The rating data of a pump motor must stay readable for years on the side of its round steel shell, which is 168 mm in diameter and stands in damp, dusty plant rooms at up to 40 °C. Four holes for 2.5 mm drive screws with 4.4 mm heads are drilled in the shell on one line round it, 46 mm behind its front end, at 34.5°, 44.5°, 84.5° and 94.5° from the top. Along the shaft the shell is free from its front end to the terminal box's gasket, 122 mm behind it. The yearly need is 3,000, and the part carries no load but its own weight.

With nothing to carry, the plate can be thin: 0.46 mm of aluminium 5052-H32, which doesn't rust in a damp room, under black paint. It is cut by laser, which needs no tool at 3,000 a year, and rolled to the shell's 84 mm radius, so that it lies against the steel without the screws having to pull it round.

It measures 67 mm along the shaft and 97 mm round the shell. The screw holes fall 20° and 30° from its middle, the outer ones about 44 mm away. The straight sides end at 42 mm, so a plate with square ends there would miss those screws. The ends are therefore arched by 6.5 mm, which leaves 3 mm of metal beyond the outer holes.

Between the inner screws' heads about 54 mm stays free for the data. The holes are 2.8 mm, so the screws pass the plate freely and grip only in the shell.

CAD program (OpenSCAD, mm):

```openscad
// Motor plate. Wrapped on the shell, with z through its middle.

$fn = 96;

SHELL_D = 168;
MOTOR_PLATE_ANGLE = 64.5;
MOTOR_PLATE_SIZE = [67, 97];
MOTOR_PLATE_ARCH = 6.5;
MOTOR_PLATE_T = 0.46;
RIVET_ANGLES = [for (a = [-30, -20, 20, 30]) MOTOR_PLATE_ANGLE + a];
RIVET_HOLE = 2.8;

w = MOTOR_PLATE_SIZE[0];
h = MOTOR_PLATE_SIZE[1];
r = SHELL_D / 2;
arch = h / 2 - MOTOR_PLATE_ARCH / 2;

// Looks away from the shaft at this angle and radius.
module outward(angle, r = 0) {
    rotate([angle, 0, 0]) translate([0, 0, r]) children();
}

// A plain ring about X.
module band(length, d0, d1) {
    rotate([0, 90, 0]) difference() {
        cylinder(d = d1, h = length, center = true, $fn = 360);
        cylinder(d = d0, h = length + 2, center = true, $fn = 360);
    }
}

// In the flat; top and bottom are arched.
module motor_plate_blank() {
    crown = h / 2;
    arch_r = (pow(w / 2, 2) + pow(MOTOR_PLATE_ARCH, 2)) / (2 * MOTOR_PLATE_ARCH);
    offset(r = 4) offset(delta = -4) intersection() {
        square([w, h + 2], center = true);
        for_top = crown - arch_r;
        translate([0, for_top]) circle(arch_r, $fn = 360);
        translate([0, -for_top]) circle(arch_r, $fn = 360);
    }
}

difference() {
    intersection() {
        band(w + 2, SHELL_D, SHELL_D + 2 * MOTOR_PLATE_T);
        // each end is trimmed square to the shell there
        intersection_for (side = [1, -1])
            outward(-side * arch / (r + MOTOR_PLATE_T / 2) * 180 / PI)
                translate([0, -side * arch, 0])
                    linear_extrude(r + 3) motor_plate_blank();
    }
    for (a = RIVET_ANGLES)
        outward(a - MOTOR_PLATE_ANGLE, r)
            cylinder(d = RIVET_HOLE, h = 4, center = true);
}
```
